- Corner upright of a robot cart; four per cart, 6,000 a year.
- Datum: the lower end, on the upright's axis.
- Below: a castor with an M10 stem, 15 long, on the axis.
- Above: a table plate whose underside lies at 455. An M8 countersunk screw on the axis reaches 10 into the upright.
- On one side, two 40 × 40 rails butt against it, centred at heights 20 and 435. Each has an M8 thread, 22 deep, in its end.
- Rails on another side, latches and brackets are held by M6 screws with nuts for an 8 mm slot, at heights set during assembly.
- Carries up to 75 kg downwards, plus knocks while rolling.
- Indoor workshop. No screw head may stand out where people brush past.

The brackets' nuts need an 8 mm slot at any height, so I start from 40 × 40 slotted aluminium profile. It is sawn to 455, and its core bore takes the end threads: M8, 15 deep, on top and M10, 18 deep, below.

The two butting rails are pulled up by M8 screws right through the upright. Their heads sit in wells of 14 diameter, 13 deep. The slot is 12.2 deep, so the well ends just past its floor and the head gets a flat seat on the solid core. It also disappears 5 mm under the face. That leaves 27 mm of upright under the head, and an M8 × 45 screw reaches 18 into the rail.

The lower cross hole is centred at 20. The castor's stem ends at 15 and the screw's underside is at 16, so they pass. Anodising finishes it.

The part in CadQuery (millimetres):

```python
"""Post."""

import cadquery as cq

PITCH = {2.5: 0.45, 3: 0.5, 4: 0.7, 5: 0.8, 6: 1, 8: 1.25, 10: 1.5}
TAP_DRILL = {2.5: 2.05, 3: 2.5, 4: 3.3, 5: 4.2, 6: 5, 8: 6.8, 10: 8.5}
CLEAR = {2.5: 2.9, 3: 3.4, 4: 4.5, 5: 5.5, 6: 6.6, 8: 9}
PROFILE = 40
POST_LENGTH = 455
SLOT = 8.2
LIP = 4.3
SLOT_DEPTH = 12.2
POST_THREAD = 15
POST_WELL = 13
STEM = 10
STEM_THREAD = 18


def profile_section():
    """The outline of the slotted profile."""
    h, s = PROFILE / 2, SLOT / 2
    slot = [(s, h), (s, h - LIP), (10, h - LIP), (10, 12.5), (5.3, h - SLOT_DEPTH)]
    side = [(h, h - 2), (h - 0.6, h - 0.6), (h - 2, h), *slot, *((-x, y) for x, y in slot[::-1])]  # two facets for each corner's radius
    turns = [(1, 0), (0, 1), (-1, 0), (0, -1)]
    return [(x * c - y * n, x * n + y * c) for c, n in turns for x, y in side]


def profile_bar(length):
    return (
        cq.Workplane("XY")
        .polyline(profile_section())
        .close()
        .pushPoints([(15, 15), (-15, 15), (-15, -15), (15, -15)])
        .rect(6, 6)
        .pushPoints([(0, 0)])
        .circle(TAP_DRILL[8] / 2)
        .extrude(length)
    )


RAIL_LEVELS = (PROFILE / 2, POST_LENGTH - PROFILE / 2)

post = (
    profile_bar(POST_LENGTH)
    .copyWorkplane(cq.Workplane("XY", origin=(0, 0, POST_LENGTH)))
    .hole(8, POST_THREAD)
    # tapped hole for the stem, drilled two pitches deeper
    .copyWorkplane(cq.Workplane(cq.Plane((0, 0, 0), (1, 0, 0), (0, 0, -1))))
    .cboreHole(TAP_DRILL[STEM], STEM, STEM_THREAD, STEM_THREAD + 2 * PITCH[STEM])
    .copyWorkplane(cq.Workplane("YZ", origin=(PROFILE / 2, 0, 0)))
    .pushPoints([(0, z) for z in RAIL_LEVELS])
    .cboreHole(CLEAR[8], 14, POST_WELL)
)

result = post
```
